A 7 mm sewer crawler tether must end in a fitting that takes 4.4 kN from its aramid braid, set in resin, while a 13 mm contact insert, 8 mm long with a 2.9 mm locating lug, carries none of it; 150 a year. From the contact face, the mating socket has an 18 mm sealing bore to 6.5 mm and a 20.1 mm bore on to its end at 19 mm, with a 4.1 mm slot in the wider part that must stop all twist. A nut of 20.2 mm bore, 27.4 mm inside, whose M27 × 1.5 thread of 25.4 mm core must pass over the fitting from its tail, holds the fitting against the socket's end with its shoulder at 22 mm, and an M16 × 1.5 cable gland with 6 mm of thread closes the tail in dirty water.

The braid has to be gripped without being cut or bent sharply. Its fibres are spread and potted in a bore that narrows from 12.5 to 10 mm over 24 mm. Pull wedges the resin tighter.

The piece is turned from stainless 304. A 25 mm flange, 3 mm thick, fills the gap between socket and nut. Its root shears at 4400 / (π × 20 × 3) = 23 MPa. Just behind it the wall has 209 mm², which gives 21 MPa.

In front, a 17.96 mm spigot carries an O-ring and centres the anchor, with 0.04 mm of play. The 20 mm part behind it has 0.1 mm. A 4 × 10 mm key there takes the twist, so the contacts are never turned. A notch in the insert's bore sets the contacts to the key.

Behind the cone, 7.5 mm of plain 10 mm bore holds the jacket in resin. The tail is threaded for the gland and stays open for filling.

CAD program (build123d, mm):

```python
"""Tether anchor. z runs along the tether toward the tail; the contact face, from which the brief measures, lies at z = 27."""

import math
from build123d import *

SIDES = (-1, 1)  # left, right
CUT = Mode.SUBTRACT
KNUCKLE_SHOULDER = 19
KNUCKLE_L = 46
NOSE_THREAD = 27
ANCHOR_D = 20
SPIGOT_D = 18
INSERT_D = 13
INSERT_L = 8
TETHER_GLAND = 16
SPIGOT_ROOT = 34
ANCHOR_FLANGE = 49
CONE_FROM = 40
CONE_TO = 64
NECK_END = 71.5
ANCHOR_END = 83
ANCHOR_KEY_W, ANCHOR_KEY_L, ANCHOR_KEY_Z, ANCHOR_KEY_FLOOR = 4, 10, 40, 7.8  # the key enters its slot 11 before home, the nut's thread 8, the O-ring and the inserts 3
NOTCH_D, NOTCH_DEPTH = 3, 2.1  # a lug on each insert lies in a notch of its shell
PRESS = 0.02
X, Y, Z = Vector(1, 0, 0), Vector(0, 1, 0), Vector(0, 0, 1)


def at(way, x, y, z, across=None):
    """The place at x, y, z whose own z points along way, and its x along across."""
    return Plane((x, y, z), x_dir=across or (Y if abs(way.X) > 0.5 else X), z_dir=way).location


def outline(corners):
    """A face through corners (x, y) or (x, y, break): a positive break is a chamfer, a negative one a radius."""
    points, edges, ends = [Vector(*c[:2]) for c in corners], [], []
    for k, corner in enumerate(corners):
        here, size = points[k], corner[2] if len(corner) > 2 else 0
        back, on = (points[k - 1] - here).normalized(), (points[(k + 1) % len(points)] - here).normalized()
        half = math.radians(back.get_angle(on)) / 2
        leg = size if size >= 0 else -size / math.tan(half)
        ends.append((here + back * leg, here + on * leg))
        if size > 0:
            edges.append(Edge.make_line(*ends[-1]))
        if size < 0:
            edges.append(Edge.make_three_point_arc(ends[-1][0], here + (back + on).normalized() * -size * (1 / math.sin(half) - 1), ends[-1][1]))
    edges += [Edge.make_line(a[1], b[0]) for a, b in zip(ends, ends[1:] + ends[:1]) if (a[1] - b[0]).length > 1e-6]
    return Face(Wire(edges))


def belt(circles, grow=0):
    """The face inside a belt drawn anticlockwise round circles (x, y, r); it passes outside those with a negative r."""
    circles = [(Vector(x, y), r + grow) for x, y, r in circles]
    way = lambda a: Vector(math.cos(a), math.sin(a))
    normals = [math.atan2((q - p).Y, (q - p).X) - math.acos((r - s) / (q - p).length) for (p, r), (q, s) in zip(circles, circles[1:] + circles[:1])]
    edges = []
    for k, (centre, r) in enumerate(circles):
        a, b, (following, s) = normals[k - 1], normals[k], circles[(k + 1) % len(circles)]
        wrap = (b - a) % math.tau - (math.tau if r < 0 else 0)
        edges.append(Edge.make_three_point_arc(centre + way(a) * r, centre + way(a + wrap / 2) * r, centre + way(b) * r))
        edges.append(Edge.make_line(centre + way(b) * r, following + way(b) * s))
    return Face(Wire(edges))


def section(profile):
    """The half section of a round piece on z, from corners (diameter, z) or (diameter, z, break)."""
    return Plane.XZ * outline([(d / 2, *rest) for d, *rest in profile])


def bore(*steps, lead=0.4):
    """A stepped hole into the face z = 0, from (diameter, depth) pairs, with a lead-in."""
    profile, top = [(0, 0), (steps[0][0] + 2 * lead, 0)] if lead else [(0, 0)], lead
    for d, depth in steps:
        profile, top = profile + [(d, -top), (d, -depth)], depth
    return Solid.revolve(section(profile + [(0, -top)]), 360, Axis.Z)


def plain(d, depth):
    return bore((d, depth), lead=0)


def drill(tool, places):
    """Takes the tool's shape out of the part that is being built, at each place."""
    add([place * tool for place in places], mode=CUT)


def key_seat(width, length, floor, z):
    """The room of a round-ended key on the +x side of a shaft along z."""
    return Solid.extrude(Plane.YZ.offset(floor) * belt([(0, z + s * (length - width) / 2, width / 2) for s in SIDES]), X * 2 * width)


def ring_groove(d, z):
    """The corners of the groove for a 1.5 mm O-ring, on a shaft that runs in a bore of d."""
    return [(d - 0.04, z - 1), (d - 2.4, z - 1), (d - 2.4, z + 1), (d - 0.04, z + 1)]


CONTACTS = KNUCKLE_SHOULDER + INSERT_L  # where the two inserts meet
ANCHOR_RING_Z = CONTACTS + 4
TAIL_THREAD_FROM = ANCHOR_END - 8.5
POTTED_BORE = [(TETHER_GLAND - 1.5, NECK_END), (10, NECK_END), (10, CONE_TO), (12.5, CONE_FROM), (12.5, CONTACTS + INSERT_L)]
TETHER_ANCHOR = [(INSERT_D + 0.05, CONTACTS, 0.3), (SPIGOT_D - 0.04, CONTACTS, 0.5), *ring_groove(SPIGOT_D, ANCHOR_RING_Z), (SPIGOT_D - 0.04, SPIGOT_ROOT), (ANCHOR_D, SPIGOT_ROOT, 0.3), (ANCHOR_D, KNUCKLE_L),
                 (NOSE_THREAD - 2, KNUCKLE_L), (NOSE_THREAD - 2, ANCHOR_FLANGE), (ANCHOR_D, ANCHOR_FLANGE), (ANCHOR_D, ANCHOR_END, 0.3), (TETHER_GLAND, ANCHOR_END), (TETHER_GLAND, TAIL_THREAD_FROM),
                 (TETHER_GLAND - 1.5, TAIL_THREAD_FROM), *POTTED_BORE, (INSERT_D + 0.05, CONTACTS + INSERT_L)]  # thread M16 x 1.5

with BuildPart() as anchor:
    revolve(section(TETHER_ANCHOR), Axis.Z)
    add(key_seat(ANCHOR_KEY_W - PRESS, ANCHOR_KEY_L, ANCHOR_KEY_FLOOR, ANCHOR_KEY_Z), mode=CUT)  # P9, for a key to DIN 6885
    drill(plain(NOTCH_D, NOTCH_DEPTH), [at(-Z, INSERT_D / 2, 0, CONTACTS)])

result = anchor.part
```
